In a three-axis camera mount, this arm links the pan motor above to the roll motor behind the camera. The datum is where the upright pan axis crosses the level roll axis; x points forward.

- Pan motor: its turning face, 17.5 mm across, looks down at 39 mm height. Three M2 threads on a 10 mm circle.
- Roll motor: its fixed face looks back at x = -23.5 mm, with the same size and threads.
- Both take M2 x 5 screws, with at least 2 mm in the thread.
- A harness 3.2 mm wide runs from one hollow shaft (4 mm) to the other.
- A fixed hexagonal post, 5.5 mm across flats, stands 12.6 mm behind the pan axis and ends at 40 mm height. Pan must stop at ±128°.
- A camera fork, 57 mm wide and 16 mm high, rolls ±50° below; it may touch this arm only beyond that. Its round ends are 21 mm high, centred 11 mm ahead of the pan axis. The camera body that tilts between them reaches up to 20.5 mm from the roll axis, and must always clear this arm.
- It carries about 44 g; each motor's peak torque is 0.01 N m.
- 150 a year.

The arm goes back from a hub under the pan motor and bends down to a 5 mm thick disc behind the roll motor. Loads are small, so room and cables shape it. PA12 powder printing makes the bend, stop and cable way in one piece. It is printed on its side, so that the bend runs along the layers.

The hub ends 21.5 mm above the roll axis, and its lower edge is rounded by 4.5 mm to let the fork pass at full roll. The arm is 12 mm wide and 6.8 mm high. An open groove 3.4 mm wide in its top and back takes the harness from shaft to shaft.

Under each screw head 2.5 mm of material remain, which leaves 2.5 mm of an M2 x 5 in the thread.

A lug round the front of the hub covers 38° to each side. The post, with a flat or a corner towards the pan axis, takes up 14° at its corners, so they meet at 180 - 38 - 14 = 128°. Sized by the post's width across flats alone, which takes up 13°, the lug would cover 39° and stop pan 1° too early.

The part in build123d (millimetres):

```python
"""Pan arm."""

import math
from build123d import *

ARM_Z = 171
BLOCK_H = 22
PLATE_T = 2
LOWER_Z = ARM_Z - BLOCK_H / 2 - PLATE_T
CLEAR_M2 = 2.4
POST_FLATS = 5.5
DAMPER_H = 10
GIMBAL_Z = 98
SERVO_D, SERVO_H, SERVO_BORE, SERVO_PCD, SERVO_FLOOR = 17.5, 9, 4, 10, 2.5  # SERVO_FLOOR: the wall under its screws
GIMBAL_PLATE_Z = LOWER_Z - DAMPER_H - PLATE_T
PAN_LOW, PAN_TOP, PAN_BACK, PAN_T, PAN_W = 21.5, GIMBAL_PLATE_Z - SERVO_H - GIMBAL_Z, -28.5, 5, 13
PAN_ROUND = 4.5  # the fork passes under this edge of the hub at full roll
PAN_RANGE = (-125, 125)
OVERRUN = 3
PAN_POST, PAN_LUG = 12.6, (9.4, 14, 2, 4)  # radius of the stop post; the lug's radii, and its reach below and above the hub's top
UP, DOWN = (Align.CENTER, Align.CENTER, Align.MIN), (Align.CENTER, Align.CENTER, Align.MAX)
CUT, FLIP = Mode.SUBTRACT, Rot(180, 0, 0)
ALONG_X = Rot(0, 90, 0)


def polar(radius, angle):
    return radius * math.cos(math.radians(angle)), radius * math.sin(math.radians(angle))


def outline(points, plane=Plane.XZ):
    """A sketch of straight sides; a third number rounds that corner. It lies on XZ unless told otherwise, to be revolved or extruded."""
    with BuildSketch() as flat:
        with BuildLine():
            Polyline(*[p[:2] for p in points], close=True)
        make_face()
        for p in points:
            if len(p) > 2:
                fillet(flat.vertices().sort_by_distance((*p[:2], 0))[0], p[2])
    return plane * flat.sketch


SERVO_HOLES = [polar(SERVO_PCD / 2, angle) for angle in (0, 120, 240)]
PAN_MOTOR = Pos(0, 0, PAN_TOP + SERVO_H) * FLIP
ROLL_MOTOR = Pos(PAN_BACK + PAN_T, 0, 0) * ALONG_X
STATOR_SCREWS = [Pos(x, y, -SERVO_FLOOR) * FLIP for x, y in SERVO_HOLES]
ROTOR_SCREWS = [Pos(x, y, SERVO_H + SERVO_FLOOR) for x, y in SERVO_HOLES]
WAY = 3.4  # width of the harness grooves

with BuildPart() as arm:
    revolve(outline([(0, PAN_LOW), (SERVO_D / 2, PAN_LOW, PAN_ROUND), (SERVO_D / 2, PAN_TOP), (0, PAN_TOP)]), Axis.Z)
    extrude(outline([(0, PAN_LOW + 0.2), (0, PAN_LOW + 7), (PAN_BACK, PAN_LOW + 7, 7), (PAN_BACK, 0), (PAN_BACK + PAN_T, 0), (PAN_BACK + PAN_T, PAN_LOW + 0.2, 3)]),
            PAN_W / 2 - 0.5, both=True)
    with Locations(ROLL_MOTOR):
        Cylinder(SERVO_D / 2 + 0.5, PAN_T, align=DOWN)
    inner, outer, below, above = PAN_LUG  # this lug meets the fixed post
    half = 180 - PAN_RANGE[1] - OVERRUN - round(math.degrees(math.atan(POST_FLATS / math.sqrt(3) / PAN_POST)))  # the post's corners meet it first
    lug = [(SERVO_D / 4, -below), (outer, -below), (outer, above), (inner, above), (inner, -0.3), (SERVO_D / 4, -0.3)]
    revolve(Location((0, 0, PAN_TOP), (0, 0, -half)) * outline(lug), Axis.Z, 2 * half)
    with Locations(*[PAN_MOTOR * screw for screw in ROTOR_SCREWS], *[ROLL_MOTOR * screw for screw in STATOR_SCREWS]):
        Cylinder(2.1, 16, align=UP, mode=CUT)
        Cylinder(CLEAR_M2 / 2, SERVO_FLOOR, align=DOWN, mode=CUT)
    Cylinder(SERVO_BORE / 2, PAN_TOP, align=UP, mode=CUT)
    with Locations(ROLL_MOTOR):
        Cylinder(SERVO_BORE / 2, PAN_T, align=DOWN, mode=CUT)
    extrude(outline([(0, PAN_LOW + 3.5), (0, PAN_LOW + 8), (PAN_BACK - 1, PAN_LOW + 8), (PAN_BACK - 1, 0), (PAN_BACK + 3.2, 0), (PAN_BACK + 3.2, PAN_LOW + 3.5, 5)]),
            WAY / 2, both=True, mode=CUT)

result = arm.part
```
